The left ear of a toy dog is grey and needs a raised white field on its outer face. Children pull at it, and nothing may come off. 200,000 are needed a year.

All sizes in mm, from the ear's pivot, x and y in the ear's plane, z outward from its mid-plane:

- The ear's outline has these corners (x, y, radius): (−12.5, −19.5, 12.3), (20, −4.5, 40), (48.5, 36, 24), (46.5, 57.5, 9.5), (19, 50.5, 30), (0.5, 35, 9), (9.8, 16.3, 5), (−12.5, 9.4, 12.2).
- Its outer face is at z = 2.8 and is flat to 0.9 inside that outline. The wall is 1.4 thick, with 4.2 of free depth behind.
- A grey boss, 14.6 across at z = 0 and narrowing outward, stands through the face at the pivot. A bar joins it, with corners (−2, 4.5), (4, −3.5), (26.5, 17.5), (23, 22), the last two rounded by 1.5. Both must stay visible.
- Two 3 mm holes pass through the wall at (16, 36) and (36, 41).

White on grey could be painted, but that needs a mask round the boss and the bar. A separate plate moulded in white ABS brings its own colour and a clean edge.

It is 1.3 mm thick and follows the ear's outline 1.7 mm inside it, which leaves about 0.8 mm of flat grey rim all round. Its edge slopes by 35°, so there is no square step for a fingernail to get under.

At the plate's back, the opening for the boss is 14.7 mm wide, and the one for the bar is 0.05 mm larger all round than the bar at its foot. Two pegs of 2.95 mm fit the ear's holes and set the plate's place while the glue cures. They reach 4.6 mm behind the plate, right through the 1.4 mm wall, so glue can hold on their sides as well as on the face. They still end 1 mm short of the free depth. The openings and the pegs all draw one way, in a plain two-part mould. Without draft the long pegs would scuff and may stick, so both have 0.5° a side: the pegs taper from 2.95 mm at the plate to 2.87 mm at the tip, and the openings narrow outward from the back, as the boss and the bar do.

The model, in build123d:

```python
"""Left ear plate."""

import math
from functools import cache
from build123d import *

CUT = Mode.SUBTRACT
EAR = [(-12.5, -19.5, 12.3), (20, -4.5, 40), (48.5, 36, 24), (46.5, 57.5, 9.5), (19, 50.5, 30), (0.5, 35, 9), (9.8, 16.3, 5), (-12.5, 9.4, 12.2)]
EAR_BAR = [(-2, 4.5), (4, -3.5), (26.5, 17.5, 1.5), (23, 22, 1.5)]
EAR_T = 5.6
EAR_BOSS_D = 14.6
EAR_PEGS = [(16, 36), (36, 41)]
PLATE_DRAFT = 0.5  # a side, of the pegs and the openings


def tan(angle):
    return math.tan(math.radians(angle))


def outline(points, inset=0.0, z=0.0):
    """A closed wire through corners (x, y) or (x, y, radius), moved inward by inset."""
    corners = [Vector(p[0], p[1], z) for p in points]
    count = len(corners)
    hand = math.copysign(1, sum(corners[k - 1].cross(corners[k]).Z for k in range(count)))
    runs = []
    for k, corner in enumerate(corners):
        a, b = (corner - corners[k - 1]).normalized(), (corners[(k + 1) % count] - corner).normalized()
        turn = math.atan2(a.cross(b).Z, a.dot(b))
        inward = Vector(-(a + b).Y, (a + b).X).normalized() * hand
        corner += inward * (inset / math.cos(turn / 2))
        r = max(points[k][2] - inset * hand * math.copysign(1, turn), 0.2) if len(points[k]) > 2 else 0
        leg, bulge = r * abs(math.tan(turn / 2)), r * (1 / math.cos(turn / 2) - 1)
        runs.append((corner - a * leg, corner + (b - a).normalized() * bulge, corner + b * leg) if r else (corner,))
    edges = []
    for k, run in enumerate(runs):
        edges += [Edge.make_three_point_arc(*run)] if len(run) > 1 else []
        edges.append(Edge.make_line(run[-1], runs[(k + 1) % count][0]))
    return Wire(edges)


def prism(points, z0, z1, draft=1.0, inset=0.0):
    """The outline raised from z0 to z1, narrowing on its way by the draft."""
    if not draft:
        return Solid.extrude(Face(outline(points, inset, z0)), (0, 0, z1 - z0))
    return Solid.make_loft([outline(points, inset, z0), outline(points, inset + abs(z1 - z0) * tan(draft), z1)], ruled=True)


def post(at, d, z0, z1, flare=0.0):
    """A round of diameter d at z0, which widens toward z1 by the flare."""
    plane = Plane((*at, z0), x_dir=(0.8, 0.6, 0), z_dir=(0, 0, z1 - z0))
    length = abs(z1 - z0)
    return Solid.make_cone(d / 2, d / 2 + length * tan(flare), length, plane) if flare else Solid.make_cylinder(d / 2, length, plane)


@cache
def make_left_ear_plate():
    half = EAR_T / 2
    with BuildPart() as plate:
        add(prism(EAR, half, half + 1.3, 35, 1.7))
        add([post((0, 0), EAR_BOSS_D + 0.1, half - 0.1, 6, -PLATE_DRAFT), prism(EAR_BAR, half - 0.1, 6, PLATE_DRAFT, -0.05)], mode=CUT)
        add([post(at, 2.96, half + 0.5, -half + 1, -PLATE_DRAFT) for at in EAR_PEGS])  # 2.95 where they leave the plate
    return plate.part


result = make_left_ear_plate()
```
